A robot's battery pack can carry a second pack on its back. The upper pack has a sprung catch on each side, and each catch needs something on the lower pack to pull on.

- Place: flat on the lower pack's side wall, which is aluminium, 4 mm thick and painted.
- The catch has two fingers, centred 15.5 mm left and right of the part's centre line and up to 7 mm wide. They pull upward on edges 4 mm above the datum point on the wall.
- Load: the upper pack weighs 8.6 kg. With jolts of 3 g, shared by two sides, that is 127 N on each part.
- A track passes 34 mm from the wall.
- Outdoors, wet and dirty; handled with gloves.
- 120 a year.

This is a flat T. The catch's fingers pull under its two arms, and the stem between them carries the screws. A laser cuts it from 3 mm 6061 plate with no bend and no tool, which suits 120 a year, and aluminium on an aluminium case doesn't set up corrosion.

The stem is 22 mm wide and the head 40, so each arm sticks out 9 mm and takes a 7 mm finger between its rounded corners. The arms are 4 mm high. Half the load, 64 N, acts 4.5 mm from the stem and bends an arm with 64 × 4.5 / (3 × 4² / 6) = 36 MPa, or 37 with its front edges broken, far below what 6061-T6 bears.

Two M3 button screws, 12 mm apart, hold it and keep it from turning. They bite 3 mm into the 4 mm wall and so don't reach the cells. Corners are rounded by 1 mm, and by 3 mm at the foot, for gloves. The front face stands 3 mm proud of the wall, and a laser leaves the edges round it sharp enough to cut a glove, so they are broken by 0.3 mm all round once the part is cut.

The part in build123d (millimetres):

```python
"""Battery hook. x runs along the wall and z up, both from the datum point; y is counted from the pack's middle, so the wall's face lies at y = 110."""

import math
from collections import defaultdict
from build123d import *

EDGE_BREAK = 0.3  # of square cut edges that a hand meets
CLEARANCE = {3: 3.4, 4: 4.5, 5: 5.5, 6: 6.6, 8: 9}
HERE = Location()
WAYS = {sign + axis: Vector(*(float(sign + "1") * (axis == k) for k in "xyz")) for sign in "+-" for axis in "xyz"}


def polar(radius, angle, centre=(0, 0)):
    return centre[0] + radius * math.cos(math.radians(angle)), centre[1] + radius * math.sin(math.radians(angle))


def bolt_circle(d, count, start=0, centre=(0, 0)):
    return tuple(polar(d / 2, start + 360 * k / count, centre) for k in range(count))


def poly(*corners, r=0):
    """A sketch through corners (u, v) or (u, v, radius); r rounds those that name no radius."""
    if sum(a[0] * b[1] - b[0] * a[1] for a, b in zip(corners, corners[1:] + corners[:1])) < 0:
        corners = corners[::-1]
    rounds = defaultdict(list)
    for corner in corners:
        rounds[corner[2] if len(corner) > 2 else r].append(corner[:2])
    with BuildSketch() as sketch:
        Polygon(*[corner[:2] for corner in corners], align=None)
        for radius, points in rounds.items():
            if radius:
                fillet([v for v in sketch.vertices() if any(math.dist((v.X, v.Y), p) < 1e-4 for p in points)], radius)
    return sketch.sketch


def discs(d, *centres):
    with BuildSketch() as sketch:
        with Locations(*(centres or [(0, 0)])):
            Circle(d / 2)
    return sketch.sketch


def pad(sketch, start, end, axis="z", mode=Mode.ADD, at=HERE):
    """Extrudes a sketch along an axis, from one level to another."""
    plane = {"x": Plane.YZ.offset(start), "y": Plane.XZ.offset(-start), "z": Plane.XY.offset(start)}[axis]
    add([Solid.extrude(plane * face, WAYS["+" + axis] * (end - start)).moved(at) for face in sketch.faces()], mode=mode)


def rim(builder, way):
    """The outer edges of the face that lies furthest that way."""
    return builder.faces().filter_by(GeomType.PLANE).sort_by(Axis((0, 0, 0), WAYS[way]))[-1].outer_wire().edges()


BATTERY_HALF = 110
HOOK_T = 3

half = [(11, -5, 3), (11, 4, 1), (20, 4, 1), (20, 8, 1)]
with BuildPart() as hook:
    pad(poly(*half, *[(-x, z, r) for x, z, r in half[::-1]]) - discs(CLEARANCE[3], *bolt_circle(12, 2)), BATTERY_HALF, BATTERY_HALF + HOOK_T, "y")
    chamfer(rim(hook, "+y"), EDGE_BREAK)

result = hook.part
```
